- Spine of a robot's vertical axis. Positions are (up, left) in mm from the rail's middle, on the front face.
- Front: rail 15 wide, 190 long, five M3 at 40 pitch. Screw housing from 99 to 161 up: M5 at (109 and 141, ±20), 4 mm dowels at (109, 0), (141, 0). Stop block: M4 at (-104.5, ±9), down to -110. Sensor: M3 at (91, 22.5), (91, 41.5), lead at (91, 32).
- Behind: carriage with M5 threads at (41 and -105, ±35), dowels at (41, -23), (-105, 23). Cable bracket: M4 at (80, -13), (92, -13). A 4 mm cable passes at (85, -39).
- Edges: hood sides 97.6 apart, M3 at -60 and 140 up. Feed arm on the left, M3 at 35 and 50 up.
- Load: 500 N screw thrust, 44 ahead.
- 400 a year.

Rail, screw housing and carriage must agree with each other, so one plate carries all three. It is milled from 6061-T6, with the rail's seat and all dowel holes made in one set-up, and left bare: a 10 µm anodic coat would close the 4.02 mm dowel holes to 4.01, and a pin may measure 4.012.

It runs from 113 mm below the datum to 161 mm above, which backs the stop and the whole housing. The width is 97 mm, which leaves 0.3 mm of play on each side within the hood's 97.6 mm. A plate of the full 97.6 mm would leave none for the hood's paint and bends, and the hood would scrape or jam on its way down; the hood's screws then draw its sides in. At 10 mm thick, the edges take M3 threads 8 mm deep.

The thrust runs 44 mm ahead of the front face, so 49 mm from the middle of the plate's thickness, and bends it with 500 x 49 = 24.5 N m. At the sensor's holes, with cable slot, bracket thread and groove taken off too, about 55 mm of a 97 mm width remains, so the stress is about 27 MPa.

The rail lies in a groove 15.1 mm wide and 1 mm deep. One side of it sets the rail's line: the rail is held against that side while its screws are tightened, as it has 0.1 mm of play. The groove is 7 mm longer than the rail, so the cutter's round corners stay clear of its square ends. The carriage screws are sunk in counterbores, and a 24 x 10 mm slot passes the cable with its grommet.

The part in build123d (millimetres):

```python
"""Back plate. Its front face is z = 0; x is up and y to the left, from the rail's middle. So UP, FORE and AFT below point to the plate's front, right and left."""

from build123d import *

SKIN = 1.2
PITCH = {3: 0.5, 4: 0.7, 5: 0.8, 6: 1, 8: 1.25}
CLEAR = {3: 3.4, 4: 4.5, 5: 5.5, 6: 6.6, 8: 9}
SINK = {3: (6.2, 3.3), 4: (7.5, 4.4), 5: (9.5, 5.4)}  # counterbores for ISO 4762: diameter, depth
DOWEL_FREE = 4.02
LEAD_HOLE = 6.6
FACE = 13
SEAT = 12
RAIL_W = 15
RAIL_PITCH = 40
GROOVE_W = 15.1
SENSOR_PITCH = 19
Z_STROKE = 100
OVERRUN = 2
BEAM_MID = 518
CARRIAGE_L = 86
CARRIAGE_W = 156
ARM_T = 10
ARM_SCREW_U = 35
ARM_DOWEL_U = 23
ARM_V = (CARRIAGE_W - ARM_T) / 2
CHAIN_END = 4
CHAIN_TONGUE = 18
HEAD_W = 100
Z_MID = 550
Z_RAIL_L = 190
BACK_T = 10
Z_BUMPER = 4
HOOD_PLAY = 0.3  # on each side, for the hood's paint and bends; its screws close it
BACK_W, BACK_FOOT = HEAD_W - 2 * (SKIN + HOOD_PLAY), BEAM_MID - CARRIAGE_W / 2 - 3 - Z_MID
Z_END = Z_STROKE / 2 + OVERRUN + CARRIAGE_L / 2 + Z_BUMPER  # housing and stop, from the middle of the travel
HEAD_SCREW_U = (-60, 140)
Z_SENSOR_V = 32
LOOP_WINDOW = (85, -39, 24, 10)
HOUSING_H = 62
HOUSING_SCREWS, HOUSING_DOWELS = [(x, z) for x in (-20, 20) for z in (10, 42)], [(0, 10), (0, 42)]
STOP_BLOCK, STOP_SCREW_V = (11, 32, 25), (-9, 9)
CHAIN_ARM_SCREWS = [(u, -CHAIN_END - CHAIN_TONGUE / 2) for u in (80, 92)]  # of the cable bracket
ARM_SCREWS_U = (35, 50)
UP = (0, 0, 1)
FORE = (0, -1, 0)
AFT = (0, 1, 0)
HANG = (Align.CENTER, Align.CENTER, Align.MAX)


def facing(points, out):
    """A place at each point, its z pointing out of the metal."""
    return [Plane(point, z_dir=out).location for point in points]


def level(points, z, out=UP):
    return facing([(x, y, z) for x, y in points], out)


def upright(points, y, out):
    return facing([(x, y, z) for x, z in points], out)


def square(a, b):
    return [(i * a / 2, j * b / 2) for i in (-1, 1) for j in (-1, 1)]


def moved(points, *centres):
    return [(x + a, y + b) for a, b in centres for x, y in points]


def block(x, y, z, mode=Mode.ADD):
    with Locations((sum(x) / 2, sum(y) / 2, sum(z) / 2)):
        Box(abs(x[1] - x[0]), abs(y[1] - y[0]), abs(z[1] - z[0]), mode=mode)


def drill(places, d, depth):
    with Locations(*places):
        Cylinder(d / 2, depth, align=HANG, mode=Mode.SUBTRACT)


def drill_blind(places, d, depth):
    drill(places, d, depth)
    with Locations(*[place * Pos(0, 0, -depth) for place in places]):
        Cone(0, d / 2, 0.3 * d, align=HANG, mode=Mode.SUBTRACT)


def tap_blind(places, m, depth):
    drill(places, m, depth)
    drill_blind(places, m - PITCH[m], depth + 3 * PITCH[m])


def counterbore(places, m, through, sink=None):
    drill(places, CLEAR[m], through)
    drill(places, SINK[m][0], sink or SINK[m][1])


def window(places, size, radius, depth):
    with BuildSketch(*[Plane(place) for place in places]) as shape:
        RectangleRounded(*size, radius)
    extrude(shape.sketch, -depth, mode=Mode.SUBTRACT)


def slots(places, length, width, depth):
    with BuildSketch(*[Plane(place) for place in places]) as shape:
        SlotOverall(length, width)
    extrude(shape.sketch, -depth, mode=Mode.SUBTRACT)


def rail_holes(length, *lines):
    count = int((length - RAIL_W) // RAIL_PITCH) + 1
    return [((i - (count - 1) / 2) * RAIL_PITCH, v) for v in lines for i in range(count)]


def sensor_at(stroke, length, v):
    return stroke / 2 + length / 2 - 2, v


Z_SENSOR = sensor_at(Z_STROKE, CARRIAGE_L, Z_SENSOR_V)
SENSOR_HOLES = [(0, -SENSOR_PITCH / 2), (0, SENSOR_PITCH / 2)]
ARM_SCREWS, ARM_DOWELS = square(2 * ARM_SCREW_U, 2 * ARM_V), [(-ARM_DOWEL_U, -ARM_V), (ARM_DOWEL_U, ARM_V)]
STOP_U = -Z_END - STOP_BLOCK[0] / 2


def on_back_plate(points):
    """From places on the carriage (right, up from its middle) to the plate's x and y."""
    return [(BEAM_MID + v - Z_MID, -u) for u, v in points]


def under_housing(points):
    """From places on the screw housing (right, up from its underside) to the plate's x and y."""
    return [(Z_END + z, -x) for x, z in points]


ends = (BACK_FOOT, Z_END + HOUSING_H)
with BuildPart() as plate:
    block(ends, (-BACK_W / 2, BACK_W / 2), (-BACK_T, 0))
    window([Pos(0, 0, 0)], (Z_RAIL_L + 7, GROOVE_W), 3.5, FACE - SEAT)
    drill(level(rail_holes(Z_RAIL_L, 0) + moved(SENSOR_HOLES, Z_SENSOR), 0), 3, BACK_T)
    drill(level([(STOP_U, v) for v in STOP_SCREW_V] + CHAIN_ARM_SCREWS, 0), 4, BACK_T)
    drill(level([Z_SENSOR], 0), LEAD_HOLE, BACK_T)
    slots([Pos(LOOP_WINDOW[:2])], *LOOP_WINDOW[2:], BACK_T)
    counterbore(level(on_back_plate(ARM_SCREWS), 0), 5, BACK_T)
    drill(level(on_back_plate(ARM_DOWELS) + under_housing(HOUSING_DOWELS), 0), DOWEL_FREE, BACK_T)
    drill(level(under_housing(HOUSING_SCREWS), 0), CLEAR[5], BACK_T)
    tap_blind(upright([(u, -BACK_T / 2) for u in HEAD_SCREW_U], -BACK_W / 2, FORE), 3, 8)
    tap_blind(upright([(u, -BACK_T / 2) for u in HEAD_SCREW_U + ARM_SCREWS_U], BACK_W / 2, AFT), 3, 8)

result = plate.part
```
